- Closes the underside of a robot's upper arm, so that belt dust stays inside.
- Datum: shoulder axis, arm's underside; x toward the elbow, 86 mm away.
- Arm outline: radius 32.5 mm at the shoulder and 25 mm at the elbow, with straight flanks between.
- M2 threads in its rim at (-29.7, 0), (108.2, 0), (24, ±27.7), (74, ±23.3).
- A 40 mm hub stands still on the shoulder axis and passes through; the arm swings round it.
- On the elbow axis an 8 mm swivel fitting hangs through. Its 3.2 mm tube runs inward along x, 1.3 mm below the arm's underside, and lies wholly inside the arm from about x 62 inward.
- No load but handling; it is unscrewed and lowered for belt service.
- Clean air, wiped with isopropanol; 120 a year.

Nothing loads this cover, so flat sheet will do: 2 mm of 5052, cut by laser in one pass with all its holes, deburred and black anodised. At 2 mm it stays flat between screws up to 60 mm apart. It needs no bends, because the rim it lies on is flat.

The outline follows the arm exactly, which leaves no ledge to collect dirt. The shoulder hole is 41 mm, a gap of 0.5 mm round the standing hub: small enough to hold dust back, wide enough not to rub.

At the elbow a 13 mm hole clears the swivel. The tube lies at the cover's own level, so a slot 6 mm wide runs from that hole to x 60, past the place where the tube rises. Hole and slot join, so the cover comes down without disconnecting the vacuum. But as drawn they let belt dust out, which misses the brief: 2.5 mm stays open round the swivel and 1.4 mm on each side of the tube, right under the elbow's pulley. A closed aluminium cap, 3 mm deep inside, must be bonded under the cover round hole and slot. The swivel ends 2.3 mm below the cover, and the disc under the arm is 17 mm away, so the cap touches neither, and it comes down with the cover. Six 2.4 mm holes take the M2 screws with some play.

The part in OpenSCAD (millimetres):

```openscad
// Inner cover. z = 0 is its lower face; the arm's underside lies at z = 2.

$fn = 96;

CLEAR = 2.4;  // M2
HUB_D = 40;
LINK = 86;
SHOULDER_R = 32.5;
ELBOW_R = 25;
COVER = 2;
INNER_COVER_X = [24, 74];
COVER_EDGE = 2.8;
SWIVEL_HOLE = 13;
TUBE_SLOT = [23, 6];

hub_hole = HUB_D + 1;
taper = asin((SHOULDER_R - ELBOW_R) / LINK);

function flank_y(x) = (SHOULDER_R - COVER_EDGE - x * sin(taper)) / cos(taper);

INNER_COVER_SCREWS = [
    [COVER_EDGE - SHOULDER_R, 0],
    [LINK + ELBOW_R - COVER_EDGE, 0],
    for (x = INNER_COVER_X, side = [-1, 1]) [x, side * flank_y(x)]
];

module outline() {
    hull() {
        circle(r = SHOULDER_R);
        translate([LINK, 0]) circle(r = ELBOW_R);
    }
}

// the swivel and its tube come through here
module swivel_opening() {
    translate([LINK, 0]) circle(d = SWIVEL_HOLE);
    hull()
        for (x = [LINK - TUBE_SLOT[0], LINK])
            translate([x, 0]) circle(d = TUBE_SLOT[1]);
}

module cover() {
    linear_extrude(COVER)
        difference() {
            outline();
            circle(d = hub_hole);
            swivel_opening();
            for (p = INNER_COVER_SCREWS)
                translate(p) circle(d = CLEAR);
        }
}

cover();
```
